A printer's cross beam rides on two rails; this plate joins its left end to the guide block. Datum: over the rail's axis, on the beam's centreline, at the beam's underside; x outward, y rearward.

The block's top is at z = −10, with M4 holes at ±13 round y = −58. The beam is 40 wide, ends at x = −14 and takes M4 at x = −42 and −22, y = ±12.5. A 15 mm belt runs along the rail at z = −5; its clamp takes M4 at x = ±13, y = −85. Another belt's idler has an M5 axle at x = 56, y = −12.4, adjustable by ±3 in x, and pulls inward with up to 300 N at z = 11.5. Its guard takes M4 at y = −35.4 and 10.6, its jack M5 at x = 23, y = −35.4. Fixed stops stand at y = −101 and 89 at the travel's ends, for rubber bumpers 10 across and 3 thick, at x = 14 in front and −21 behind. A wall stands at x = 82. 200 a year.

Everything here hangs on one flat part between block and beam, so I mill it from 10 mm aluminium plate, the height the neighbours leave. At 200 a year a casting would not pay for its pattern, and the faces would need machining anyway.

The belt's lower run lies inside the plate's thickness. A groove 17 wide and 7 deep along the underside lets it pass with 1 mm each side and leaves 3 mm above. The idler's pull bends that web: 300 N x 13 mm, even if only the 44 mm in line with the tongue take it, gives about 59 MPa, which is low: 6061-T6 yields at some 240.

A tongue 44 wide reaches 38 mm under the beam for its four screws. The plate runs forward to y = −95 for the belt clamp and back to 82, so that bumpers on its ends meet the stops just past the travel. The outer side reaches x = 76 round the idler, whose axle sits in a slot with 6 mm of adjustment.

The part in build123d (millimetres):

```python
"""Left end plate. Origin in the middle of the beam's length, at its underside; x to the right, so the rail's axis is at x = -414 and outward is -x."""

import math
from functools import cache
from build123d import *

BLOCK_HOLES = [(a, b) for a in (-13, 13) for b in (-13, 13)]
LEAD_IN = 0.5
SEAT_688 = 16.025
RAIL_U = 414
TAKE_UP = 6
PLATE_T = 10
Y_BLOCK_Y, CLAMP_Y, PLATE_FRONT, PLATE_REAR = -58, -85, -95, 82
BEAM_HOLES = [(u, y) for u in (372, 392) for y in (-12.5, 12.5)]
CLAMP_HOLES = (-13, 13)
X_BELT_Y = -12.4
X_DRIVE_U = 440
X_IDLER_U = -470
X_HOUSING_HOLES = [(0, -23), (0, 23), (23, 0)]
GUARD_HOLES = [(0, -23), (0, 23)]
JACK = (X_IDLER_U + 33, X_BELT_Y + GUARD_HOLES[0][1])
Y_LINK_HOLES = [(484, -53), (484, -17)]
CLEAR = {2: 2.4, 3: 3.4, 4: 4.5, 5: 5.5, 6: 6.6}
CUT = Mode.SUBTRACT


def level(z):
    """Sketch plane (x, y), facing up."""
    return Plane.XY.offset(z)


def about(centre, spots):
    return [(centre[0] + a, centre[1] + b) for a, b in spots]


def polygon(corners, mode=Mode.ADD):
    """A closed outline through (x, y) or (x, y, corner radius)."""
    points, marks = [Vector(c[0], c[1]) for c in corners], []
    for k, (p, corner) in enumerate(zip(points, corners)):
        if len(corner) > 2 and corner[2]:
            back, on = (points[k - 1] - p).normalized(), (points[(k + 1) % len(points)] - p).normalized()
            half = math.acos(back.dot(on)) / 2
            reach, sag = corner[2] / math.tan(half), corner[2] / math.sin(half) - corner[2]
            marks.append((p + back * reach, p + (back + on).normalized() * sag, p + on * reach))
        else:
            marks.append((p,))
    edges = [Edge.make_three_point_arc(*m) for m in marks if len(m) == 3]
    edges += [Edge.make_line(a[-1], b[0]) for a, b in zip(marks, marks[1:] + marks[:1]) if (a[-1] - b[0]).length > 1e-6]
    face = Face(Wire(edges))
    add(face if face.normal_at().Z > 0 else -face, mode=mode)


def block(x0, x1, y0, y1, z0, z1, mode=Mode.ADD):
    with Locations(((x0 + x1) / 2, (y0 + y1) / 2, (z0 + z1) / 2)):
        Box(abs(x1 - x0), abs(y1 - y0), abs(z1 - z0), mode=mode)


def bosses(plane, spots, d, height, mode=Mode.ADD):
    """Cylinders that stand on the plane."""
    with Locations(plane), Locations(*spots):
        Cylinder(d / 2, abs(height), align=(Align.CENTER, Align.CENTER, Align.MIN if height > 0 else Align.MAX), mode=mode)


def holes(plane, spots, d, depth):
    """Holes that sink from the plane, against its normal."""
    bosses(plane, spots, d, -depth, CUT)


def lead_in(plane, spots, d, size=LEAD_IN, way=1):
    """A 45 degree chamfer at the mouth of a bore."""
    with Locations(plane), Locations(*spots):
        Cone(d / 2 - size, d / 2 + size, 2 * size, align=(Align.CENTER, Align.CENTER, Align.MAX), rotation=(0 if way > 0 else 180, 0, 0), mode=CUT)


def slots(plane, spots, length, d, depth, angle=0):
    with BuildSketch(plane) as section:
        with Locations(*spots):
            SlotCenterToCenter(length, d, rotation=angle)
    extrude(section.sketch, amount=-depth, mode=CUT)


def end_plate(side, outline):
    """Sits on a Y block and carries one end of the beam; the Y belt's lower run passes through its groove."""
    rail, top = side * RAIL_U, level(0)
    with BuildPart() as p:
        with BuildSketch(top):
            polygon([(side * u, y, r) for u, y, r in outline])
        extrude(amount=-PLATE_T)
        block(rail - 8.5, rail + 8.5, PLATE_FRONT, PLATE_REAR, -PLATE_T, -3, CUT)
        holes(top, about((rail, Y_BLOCK_Y), BLOCK_HOLES), CLEAR[4], PLATE_T)
        holes(top, [(side * u, y) for u, y in BEAM_HOLES] + [(rail + a, CLAMP_Y) for a in CLAMP_HOLES], 4, PLATE_T)
        if side > 0:
            holes(top, [(X_DRIVE_U, X_BELT_Y)], SEAT_688, PLATE_T)
            lead_in(top, [(X_DRIVE_U, X_BELT_Y)], SEAT_688)
            holes(top, about((X_DRIVE_U, X_BELT_Y), X_HOUSING_HOLES), CLEAR[4], PLATE_T)
            holes(top, Y_LINK_HOLES, 5, PLATE_T)
        else:
            slots(top, [(X_IDLER_U, X_BELT_Y)], TAKE_UP, CLEAR[5], PLATE_T)
            holes(top, [JACK], CLEAR[5], PLATE_T)
            holes(top, about((X_IDLER_U, X_BELT_Y), GUARD_HOLES), 4, PLATE_T)
    return p.part


@cache
def make_left_end_plate():
    return end_plate(-1, [(394, PLATE_FRONT, 3), (470, PLATE_FRONT, 5), (470, -58, 8), (490, -42, 8), (490, 20, 8), (480, 30, 8), (480, PLATE_REAR, 5),
                          (384, PLATE_REAR, 3), (384, 22, 6), (362, 22, 3), (362, -22, 3), (394, -22, 6)])


result = make_left_end_plate()
```
